- Closes the open rear of a robot's wrist, and is the grip by which a person leads the arm. 50 a year.
- Datum: the wrist's barrel axis (z, tool at +z), origin where the previous joint's axis crosses it.
- Barrel: 110 mm outside, 94.4 mm bore. Its mouth is cut at 46 degrees to the cross-section, crosses the axis at z = -14 and reaches furthest back on the -y side.
- Two countersunk 3.4 mm holes in the barrel, on ±x at z = -2.
- Inside the barrel a ring blocks the way from z = 47.5 on.
- To be housed: a motor unit 75 mm across, a 74 mm circuit board at z = -36, and plugs behind it to z = -57.
- Load: 150 N from a hand, any direction. It must come off to reach the board.

One hollow body does both jobs: a sleeve that plugs the slanted mouth, and a knob behind it. Sintered PA12 suits 50 a year, since a mould would never pay. It is light, warm to the hand and painted silver.

The sleeve is 94 mm across, 0.2 mm clear of the barrel all round, with a 4 mm wall. That leaves 5.5 mm round the motor unit. Its front edge is cut parallel to the mouth and 14 mm deeper, so the barrel overlaps it on every side; the longest part is sintered to z = 48, 0.5 mm more than the ring leaves room for, and filed back at assembly until it just touches the ring with both screws in.

It has to touch. The two screws lie on one line, and the slanted barrel stops the handle from tipping about it only toward -y. Toward +y only the ring stops it: a gap of 1 mm there would let the knob move 1 x 110 / 45 = 2.4 mm. Sintering can miss by some 0.3 mm over this length, so the 0.5 mm to file off makes sure that no handle comes out short. The model below has it still on.

Behind the plugs it narrows to a 58 mm neck and widens to a 72 mm knob, so a hand can pull as well as push. At 150 N the full tube sees under 1 MPa, but the nylon round the inserts sees more. A push toward +y at the knob, 110 mm behind the screws, is held by the ring 45 mm off their line: 150 x 110 / 45 = 367 N. With its half of the push, each insert, 3.5 mm long, carries 198 N, or 12 MPa on the nylon, which stands about 45.

Two 4.6 mm holes on ±x take melted-in M3 inserts, because threads cut in nylon wear when the handle comes off often.

The model, in CadQuery:

```python
"""Wrist handle."""

import math
import cadquery as cq

PITCH = {3: 0.5, 4: 0.7, 5: 0.8, 6: 1, 8: 1.25, 12: 1.75}
J6_SEAM = 85
HANDLE_R = 47
MITRE_Z = -14
MITRE = 46
HANDLE_LINE = [(HANDLE_R, -50), (44, -66), (36, -82), (29, -94), (30, -102), (36, -110)]
HANDLE_END = -117
CAN_FLANGE = 4
SIZE_20 = dict(ft=8, out_z=19, flange=(84, 12, 3, 20))


def polar(r, angle):
    return r * math.cos(math.radians(angle)), r * math.sin(math.radians(angle))


MITRE_PLANE = cq.Plane(origin=(0, 0, MITRE_Z), xDir=(1, 0, 0), normal=(0, *polar(1, MITRE - 90)))
INSERT_HOLE = 4.6


def seat_depth(j):
    return CAN_FLANGE + j["flange"][3] - j["ft"] + 3 * PITCH[j["flange"][2]] + 1


WRIST_FLOOR = J6_SEAM - SIZE_20["out_z"] - seat_depth(SIZE_20)


def make_wrist_handle():
    """Closes the wrist's mitred mouth and ends in a knob, by which the arm is led."""
    mouth, wall = WRIST_FLOOR + 0.5, 4  # the 0.5 is filed off at assembly, until the sleeve just touches the wrist's ring
    knob_r = HANDLE_LINE[-1][0]
    handle = (
        cq.Workplane("XZ")
        .moveTo(*HANDLE_LINE[0])
        .spline(HANDLE_LINE[1:], tangents=[(0, -1), (0.3, -1)], includeCurrent=True)
        .lineTo(knob_r, HANDLE_END + 2)
        .lineTo(knob_r - 2, HANDLE_END)
        .lineTo(0, HANDLE_END)
        .lineTo(0, HANDLE_END + wall)
        .lineTo(20, HANDLE_END + wall)
        .lineTo(24, -92)
        .lineTo(32, -79)
        .lineTo(40, -64)
        .lineTo(HANDLE_R - wall, -50)
        .lineTo(HANDLE_R - wall, mouth)
        .lineTo(HANDLE_R, mouth)
        .close()
        .revolve(360, (0, 0, 0), (0, 1, 0))
    )
    above_mitre = cq.Workplane(MITRE_PLANE).workplane(offset=-14).rect(200, 200).extrude(-100)
    inserts = (
        cq.Workplane("YZ", origin=(0, 0, MITRE_Z + 12))
        .circle(INSERT_HOLE / 2)
        .extrude(HANDLE_R + wall, both=True)
    )
    return handle.cut(above_mitre).cut(inserts)


result = make_wrist_handle()
```
